We need the part that holds a drone's arm in its hub. Two of them face each other round each arm, one above and one below.

Take the arm tube's axis as datum, with zero at the clamp's middle. The tube is 35 mm outside with a 1.5 mm wall, and has a 6 mm hole at zero in its top and its bottom. Flat plates lie 22.5 mm above and below the axis. M4 bolts run through both plates at 24 mm either way along the tube and 23 mm either side.

The rotor lifts with 147 N at 708 mm from zero. The arm must not turn or slide. Stay within 34 mm inward, 38 mm outward and 30 mm to each side, because boards, spacers and screw guides stand beyond. The space is dry. We use 12,000 a year.

The lift makes 147 x 0.708 = 104 N m, which the clamp must pass to the plates. At 12,000 a year, die-cast A380 gives the shape without machining.

Each half stops 0.75 mm short of the tube's axis. The bolts therefore close on the tube and not on the other half. A 2.5 mm saddle, 64 mm long, lies round the tube.

A rib joins each pair of bolt bosses and reaches the plate. The two ribs stand 48 mm apart, so the moment puts 104 / 0.048 = 2.2 kN on one of them, about 20 MPa on its top.

A tapered peg, 5.9 mm at its root, stands 1.9 mm into the tube's hole. It fixes both angle and place, so friction need not. The bolt holes are cored from both ends and narrow to 4.4 mm halfway, which still passes an M4 bolt. Everything draws in one direction, so the die needs no slides.

CAD program (CadQuery, mm):

```python
"""Arm clamp. The upper of two like halves; a rib between each pair of bolts bears on the plate."""

import cadquery as cq

TUBE_D = 35
CLEAR = {3: 3.4, 4: 4.5, 5: 5.5}
HUB_GAP = 45
HUB_CEILING = HUB_GAP / 2
ARM_CLAMP_L, ARM_CLAMP_GAP, ARM_CLAMP_RIB, ARM_BOSS = 64, 0.75, 3.6, 10.6
ARM_BOLTS = [(x, y) for x in (-24, 24) for y in (-23, 23)]
ARM_PEG_D, PEG_L = 6, 1.9
SADDLE_WALL = 2.5
CAST_DRAFT = 1.5
UP, DOWN = (0, 0, 1), (0, 0, -1)


def facing(z, way):
    """A workplane at a height, whose normal points the given way."""
    return cq.Workplane(cq.Plane(origin=(0, 0, z), xDir=(1, 0, 0), normal=way))


def saddle(length):
    """The shell round an arm's tube, before its seat is cut."""
    radius = TUBE_D / 2 + SADDLE_WALL
    return (
        cq.Workplane("XZ")
        .polyline([(-length / 2, 0), (0.6 - length / 2, radius), (length / 2 - 0.6, radius), (length / 2, 0)])
        .close()
        .revolve(360, (0, 0, 0), (1, 0, 0))
    )


def tube_peg(d):
    """Stands down from a saddle into a hole of that size in the tube, and so clocks and places it."""
    return facing(TUBE_D / 2 + 0.5, DOWN).circle((d - 0.05) / 2).extrude(PEG_L + 0.5, taper=2)


height, (bolt_x, bolt_y) = HUB_CEILING - ARM_CLAMP_GAP, ARM_BOLTS[-1]

flange = (
    facing(ARM_CLAMP_GAP, UP)
    .placeSketch(cq.Sketch().rect(ARM_CLAMP_L + 1, 2 * bolt_y + ARM_BOSS + 0.8).vertices().fillet(6))
    .extrude(SADDLE_WALL, taper=3)
)
ribs = (
    facing(ARM_CLAMP_GAP, UP)
    .pushPoints([(-bolt_x, 0), (bolt_x, 0)])
    .rect(ARM_CLAMP_RIB, 2 * bolt_y)
    .extrude(height, taper=CAST_DRAFT)
)
bosses = facing(ARM_CLAMP_GAP, UP).pushPoints(ARM_BOLTS).circle(ARM_BOSS / 2).extrude(height, taper=CAST_DRAFT)
part = saddle(ARM_CLAMP_L).union(flange).union(ribs).union(bosses)

for z, way in ((ARM_CLAMP_GAP, UP), (HUB_CEILING, DOWN)):
    part = part.cut(
        facing(z, way).pushPoints(ARM_BOLTS).circle((CLEAR[4] + 0.5) / 2).extrude(height / 2, taper=CAST_DRAFT)
    )

below = facing(ARM_CLAMP_GAP, DOWN).rect(2 * ARM_CLAMP_L, 2 * ARM_CLAMP_L).extrude(TUBE_D)
tube = cq.Workplane("YZ").circle(TUBE_D / 2).extrude(ARM_CLAMP_L, both=True)

result = part.cut(below).cut(tube).union(tube_peg(ARM_PEG_D))
```
